Each pole of a three-pole breaker has its own share of the common handle: this part, 600,000 a year. It turns on a 2 mm steel pin, from 40° below straight forward to 50° above. Measure from the pin and the pole's middle plane, with the handle pointing forward.

The housing offers a bore 11.4 mm across, cheeks 5 mm to either side, and stop faces 2.5 mm off the radial line at both ends of the swing. Within the right cheek a round recess, 9.6 mm across, runs on to 7.25 right. From 1 mm behind the pin the housing is open to 7.25 on both sides, but for the 4 mm bosses that carry the pin, which end 4.95 out. A 1.4 mm wire link enters from the left as far as 1.4 right, 3.63 back and 1.69 down. The bar that joins the handles has a channel 3.56 mm high, from 7.3 forward to its floor at 10.85, and a 1.5 mm rivet at 9. A torsion spring, 5.1 mm across, lies 5.15 to 6.95 right and must go in already wound. A tapered post in the housing, 5.26 back and 1.19 down, then takes over one of its legs. A 50 N shove, 12.25 mm out, may fall on one pole. Fingers must not get past it.

A drum 10.8 mm across fills the housing's bore to 0.3 mm all round, which keeps fingers out in every position. It is 9.6 mm wide, 0.2 mm clear of each cheek. A 5 mm neck meets the stop faces.

In front of the neck a tenon, 3.4 mm thick, enters the bar's channel and ends 10.8 mm from the pin. If it takes the whole shove, its root sees 50 × 5.05 / 18.5 = 14 MPa, which suits glass-filled polyamide. I use PA6-GF30 V0, injection moulded and drawn along the axle.

The drum is cored out from the left, leaving a 1.2 mm rim, a 1.3 mm floor, a 4 mm hub and a rib with a 1.5 mm hole for the link. A solid drum would sink and warp. On the right stand two 1.4 mm studs, nearly opposite each other. The spring is wound up between them beforehand, so nobody has to tension it inside the housing.

The part in build123d (millimetres):

```python
"""Toggle. Its handle toward -y."""

from math import atan2, cos, degrees, hypot, radians, sin, tan
from build123d import *

PITCH = 17.5
WALL = 1.5
SIDE = PITCH / 2
ROOM = SIDE - WALL  # half the width inside
DRAFT = 0.5
PIN_D = 2
HUB, PIN_SEAT = 4, 4.95
HUB_END = PIN_SEAT - 0.15
OFF_TILT = 40
DRUM = 5.4
TOGGLE_W = 9.6
NECK = 5
TENON = 3.4
TIE_R = 9  # rivet through bar and toggles
TIE_D = 1.5
CRANK_R, CRANK_OFF = 4, 15  # when on, crank and link stand 20 degrees past their straight line
LINK_D = 1.4
LINK_ENDS = (1.4, 4.8)  # how far right the link's two ends reach; the first is the one in the toggle
STUD_D, STUD_R = 1.4, 4  # studs that take the legs of a torsion spring
TOGGLE_STUD = 150
CUT = Mode.SUBTRACT


def polar(r, angle, about=(0, 0)):
    return about[0] + r * cos(radians(angle)), about[1] + r * sin(radians(angle))


def turned(point, angle, to=(0, 0)):
    return polar(hypot(point[0], point[1]), degrees(atan2(point[1], point[0])) + angle, to)


def box(y0, z0, y1, z1, r=0):
    return [(y0, z0, r), (y1, z0, r), (y1, z1, r), (y0, z1, r)]


def flipped(points, way):
    return [(p[0], way * p[1], *p[2:]) for p in points]


def pad(points, start, end, draft=0, mode=Mode.ADD, plane=Plane.YZ):
    """Feature: an outline of corners (y, z) or (y, z, radius), extruded from start to end."""
    base = Plane(plane.offset(start).origin, z_dir=plane.z_dir * (end - start))
    with BuildSketch(plane.offset(start)) as sketch:
        Polygon(*[p[:2] for p in points], align=None)
        for u, v, r in (p for p in points if len(p) > 2 and p[2]):
            fillet(sketch.vertices().sort_by_distance((u, v, 0))[0], r)
    prism = extrude(sketch.sketch, abs(end - start), base.z_dir, mode=Mode.PRIVATE).solid()
    add(prism.draft(prism.faces().filter_by(base, reverse=True), base, draft) if draft else prism, mode=mode)


def boss(at, d, start, end, draft=0, mode=Mode.ADD, plane=Plane.YZ):
    """Feature: a round boss or hole."""
    high, base = abs(end - start), (Align.CENTER, Align.CENTER, Align.MIN)
    with Locations(Plane(plane.from_local_coords((*at, start)), z_dir=plane.z_dir * (end - start))):
        if draft:
            Cone(d / 2, d / 2 - high * tan(radians(draft)), high, align=base, mode=mode)
        else:
            Cylinder(d / 2, high, align=base, mode=mode)


left, right, floor, t = -TOGGLE_W / 2, TOGGLE_W / 2, TOGGLE_W / 2 - 1.3, TENON / 2
crank = polar(CRANK_R, CRANK_OFF - OFF_TILT)
half = [(-3, NECK / 2), (-7.2, NECK / 2), (-7.2, t), (-10.8, t, 0.5)]
with BuildPart() as toggle:
    boss((0, 0), 2 * DRUM, left, right, DRAFT)
    pad(half + flipped(half, -1)[::-1], left, right, DRAFT)
    # Cored out round hub and crank
    boss((0, 0), 2 * DRUM - 2.4, left, floor, DRAFT, CUT)
    pad(box(-6, -1.2, -3, 1.2), left, floor, DRAFT, CUT)
    boss((0, 0), HUB, floor, -HUB_END, DRAFT)
    pad([turned(p, CRANK_OFF - OFF_TILT) for p in box(1, -1.6, 4.8, 1.6)], floor, left, DRAFT)
    for stud in TOGGLE_STUD, TOGGLE_STUD + 177:  # the spring is wound up between them before the toggle goes in
        boss(polar(STUD_R, stud - OFF_TILT), STUD_D, right, ROOM - 0.1)
    boss((0, 0), PIN_D + 0.1, -SIDE, SIDE, mode=CUT)
    boss(crank, LINK_D + 0.1, -SIDE, LINK_ENDS[0] + 0.5, mode=CUT)
    boss((-TIE_R, 0), TIE_D + 0.25, right, left, DRAFT, CUT)

result = toggle.part
```
